This is the left wall of a pallet truck's drive frame. It joins deck and console and carries what hangs on that side.

Datum: truck centre x = 0, left negative; y rearward from the battery box; floor z = 0. Outer face x = -334. It meets the bulkhead at y = 430, the deck at z = 360 and the console at z = 864.

M6 fixings on the side, as y/z:
- side cover 490/385, 490/845, 865/385, 865/845
- sensor arch 442/720, 442/810, 498/720, 498/810, plus Ø8 pins 442/765, 498/765
- linkage guard 450/560, 450/843
- computer tray, inside, 675/400, 675/830, 805/400, 805/830

Arch leads enter at 470/610 through a 30 mm grommet. The rear cover screws on from behind at y = 894, x = -310, z = 410, 612 and 814. Someone may pull sideways on the arch with 300 N at z = 1,346. Fifty a year.

One sheet can do all of this with a single fold. I use 6 mm S355, laser-cut, 504 mm high. The side runs from the bulkhead to y = 894 and then turns inward by 42 mm. That flange stiffens the free rear edge and gives the rear cover its three screws.

The thickness comes from the threads. A 6 mm wall gives M6 one full diameter of thread, so screws go in from outside without nuts that nobody could reach behind the electrics. The pull on the arch puts 300 x 626 / 90 = 2.1 kN on the upper pair of its screws, which such threads carry easily.

The two Ø8 holes take pins that bring the arch back to the same place after service. The inside bend radius is 8 mm.

The model, in FreeCAD:

```python
"""Left side frame."""

import math

import FreeCAD as App
import Part
from FreeCAD import Vector

X = Vector(1, 0, 0)
NY = Vector(0, -1, 0)
SIDES = (-1, 1)  # left, right


def corners_of(a, b, centre=(0, 0)):
    return [(centre[0] + i * a / 2, centre[1] + j * b / 2) for i in SIDES for j in SIDES]


FRAME_W = 668
BULK_Y = 420
BULK_T = 10
FRAME_REAR = 950
SKIRT_T, SKIRT_R, DECK_Z, DECK_T = 6, 50, 345, 15
CONSOLE_Z = 870
CONSOLE_T = 6
BULK_BACK, DECK_TOP, SIDE_REAR = BULK_Y + BULK_T, DECK_Z + DECK_T, FRAME_REAR - SKIRT_R - SKIRT_T
SIDE_T, SIDE_FLANGE = 6, 292
SIDE_SCREWS = [(y, z) for y in (490, SIDE_REAR - 29) for z in (385, 845)]
HOOD_SCREWS = [(s * 310, z) for s in SIDES for z in (410, 612, 814)]
SHIELD_SCREWS = [(450, z) for z in (100, 305, 560, 843)]
ARCH_Y = 470
ARCH_SCREWS = corners_of(56, 90, (ARCH_Y, 765))
ARCH_WAY = (ARCH_Y, 610)
ARCH_PINS = [(ARCH_Y + s * 28, 765) for s in SIDES]
UNIT_Y = 740
TRAY_MOUNTS = [(UNIT_Y + s * 65, z) for s in SIDES for z in (400, 830)]


def folded(z, thickness, radius, start, corner, end):
    """Section of a bent sheet: the points run along its outer face, from the flange's edge to the front."""
    outer = radius + thickness
    cx, cy = corner[0] + outer, corner[1] - outer

    def on_bend(r, angle):
        a = math.radians(angle)
        return Vector(cx + r * math.cos(a), cy + r * math.sin(a), z)

    a = Vector(start[0], start[1], z)
    b = Vector(cx, corner[1], z)
    c = Vector(corner[0], cy, z)
    d = Vector(end[0], end[1], z)
    e = Vector(end[0] + thickness, end[1], z)
    f = Vector(corner[0] + thickness, cy, z)
    g = Vector(cx, corner[1] - thickness, z)
    h = Vector(start[0], start[1] - thickness, z)
    edges = [
        Part.LineSegment(a, b).toShape(),
        Part.Arc(b, on_bend(outer, 135), c).toShape(),
        Part.LineSegment(c, d).toShape(),
        Part.LineSegment(d, e).toShape(),
        Part.LineSegment(e, f).toShape(),
        Part.Arc(f, on_bend(radius, 135), g).toShape(),
        Part.LineSegment(g, h).toShape(),
        Part.LineSegment(h, a).toShape(),
    ]
    return Part.Face(Part.Wire(edges))


def holes(points, d, way, depth):
    return [Part.makeCylinder(d / 2, depth, Vector(*p), way) for p in points]


def on_x(x, points):
    return [(x, y, z) for y, z in points]


def on_y(y, points):
    return [(x, y, z) for x, z in points]


half, top = FRAME_W / 2, CONSOLE_Z - CONSOLE_T
section = folded(DECK_TOP, SIDE_T, 8, (-SIDE_FLANGE, SIDE_REAR), (-half, SIDE_REAR), (-half, BULK_BACK))
frame = section.extrude(Vector(0, 0, top - DECK_TOP))

cutters = holes(on_x(-half, SIDE_SCREWS + ARCH_SCREWS + SHIELD_SCREWS[2:]), 6, X, SIDE_T)
cutters += holes(on_x(-half, ARCH_PINS), 8, X, SIDE_T)
cutters += holes(on_x(-half, [ARCH_WAY]), 30, X, SIDE_T)
cutters += holes(on_x(-half, TRAY_MOUNTS), 6, X, SIDE_T)
cutters += holes(on_y(SIDE_REAR, [p for p in HOOD_SCREWS if p[0] < 0]), 6, NY, SIDE_T)

result = frame.cut(cutters)
Part.show(result)
```
